- Seals the cable entry of a small plug to IP65 and grips what passes through.
- Two kinds of wiring, one part: either two single leads, 0.5 mm² and about 2 mm over the insulation, or one round cable of 6 to 8.5 mm. The fitter decides on site, with no special tool.
- Datum: the floor of a round pocket in the housing, 17 mm across, with an 11 mm throat through the floor.
- A steel washer, 16.6 mm across with an 11 mm bore, presses from outside. The gland nut behind it can bring it to 6 mm from the floor, and at the very most to 5.5.
- Oil mist, rain, warmth from a nearby coil.
- 20,000 a year.

Leads and cable need very different holes, so the middle is made to tear out. As moulded it has two 1.7 mm holes, 3 mm apart, tight on the leads. Round them runs a slot, 7 mm inside and 8 outside, which leaves only a 0.6 mm web at one face. Pushed out, the middle leaves an 8 mm bore.

The grommet is 17 mm across and 7.5 long. Squeezed to 6 mm, or by 20%, the rubber spreads, shuts the 0.5 mm slot and presses on the leads.

The thinnest cable is the hard case. Without its middle the grommet holds 177 × 7.5 = 1,325 mm³. Round a 6 mm cable, with the nut right home, there is room for 199 × 5.5 = 1,093, so it fills. NBR stands oil. A 0.5 mm chamfer on the inner end eases it into the pocket.

The model, in CadQuery:

```python
"""Grommet."""

import cadquery as cq

EDGE = 0.5
GROMMET_D = 17
GROMMET_BORE = 1.7
LEAD_Y = 1.5
GROMMET_FREE = 7.5  # before the gland nut squeezes it
CABLE_D, BUNG_D, BUNG_WEB = 8, 7, 0.6  # the middle that seals the two leads tears out for a three-core cable of 6 to 8.5


def ring(d, bore, length):
    return cq.Workplane("XY").circle(d / 2).circle(bore / 2).extrude(length)


result = (
    cq.Workplane("XY")
    .circle(GROMMET_D / 2)
    .extrude(GROMMET_FREE)
    .faces("<Z")
    .edges()
    .chamfer(EDGE)
    .cut(ring(CABLE_D, BUNG_D, GROMMET_FREE - BUNG_WEB))
    .faces(">Z")
    .workplane(origin=(0, 0, GROMMET_FREE))
    .pushPoints([(-LEAD_Y, 0), (LEAD_Y, 0)])
    .hole(GROMMET_BORE)
)
```
